Two servos side by side form the knee of a 9 kg humanoid: one turns the thigh, the other the shank. A plate on each side of the pair joins them. Design one plate that serves on both sides.

Take the midpoint between the output axes as datum, x across them, and the servos' tails toward -y. The axes are at x = ±22.5. Each case is 40 mm wide, runs from y = 13 to -48, and has M2.5 threads 15 mm to each side of its axis at y = -20 and -42. A 28 mm horn or idler turns about each axis. Plugs stand out of the tails to y = -51, and their leads bend round as far as y = -64.

The leg's own plates pass 5.5 mm outside the case faces. Each servo stalls at 10.6 N m, shared by both plates. The tails face forward, so the robot falls on them. Yearly need: 80.

The plate has two jobs: it ties the cases together, and it keeps the floor off plugs and leads.

I laser-cut it flat from 2 mm 5052, 85 mm wide to cover both cases. With 1.4 mm button heads it leaves 2.1 mm to the passing leg plates. At stall each plate takes 5.3 N m from a servo through four screws, 18.6 mm from their centre: 5300 / (4 x 18.6) = 71 N each, or 14 MPa of bearing pressure in the sheet.

The upper edge stops at y = -15, 1 mm short of the horns. The lower edge runs on to y = -66, past the leads, so the plate's edge meets the floor first. Its corners there have a 12 mm radius, since they take the fall. Two windows in line with each servo save about 7 g of 23 g. Hole pattern and outline are symmetrical, so one part fits all four places.

The part in CadQuery (millimetres):

```python
"""Knee plate. The two knee servos lie side by side along x, their tails toward -y."""

import cadquery as cq

KNEE_GAP = 45
SHEET = 2
CLEAR = {2: 2.4, 2.5: 2.9, 3: 3.4}  # clearance holes, by thread


class Servo:
    """A bus servo: z is its output axis, the case runs from head (+y) to tail (-y)."""

    def __init__(self, width, tail, face_x, face_y):
        self.width = width
        self.tail = tail
        self.face_x = face_x  # M2.5 holes in the front and rear faces
        self.face_y = face_y

    @property
    def face_holes(self):
        return [(way * self.face_x, y) for y in self.face_y for way in (1, -1)]


LEG = Servo(width=40, tail=48, face_x=15, face_y=(-20, -42))
INSERT_SPAN = (-16, -47)  # y along the servo: the plate's upper edge lies 1 mm above the first value; the second is not used here
KNEE_GUARD, KNEE_WINDOW = 66, (22, 22)  # the knee plates reach past the plugs and their leads, and take a fall


def pad(x0, x1, y0, y1):
    return (
        cq.Workplane("XY")
        .center((x0 + x1) / 2, (y0 + y1) / 2)
        .rect(abs(x1 - x0), abs(y1 - y0))
        .extrude(SHEET)
    )


half, middle, (w, h) = (KNEE_GAP + LEG.width) / 2, sum(LEG.face_y) / 2, KNEE_WINDOW

plate = (
    pad(-half, half, -KNEE_GUARD, INSERT_SPAN[0] + 1)
    .edges("|Z and <Y").fillet(12)
    .edges("|Z and >Y").fillet(3)
)
for x in (KNEE_GAP / 2, -KNEE_GAP / 2):
    plate = (
        plate.faces(">Z").workplane(origin=(0, 0, 0))
        .pushPoints([(x + hx, hy) for hx, hy in LEG.face_holes])
        .hole(CLEAR[2.5])
        .cut(pad(x - w / 2, x + w / 2, middle - h / 2, middle + h / 2).edges("|Z").fillet(6))
        .cut(pad(x - w / 2, x + w / 2, 7 - KNEE_GUARD, -LEG.tail).edges("|Z").fillet(5))
    )

result = plate
```
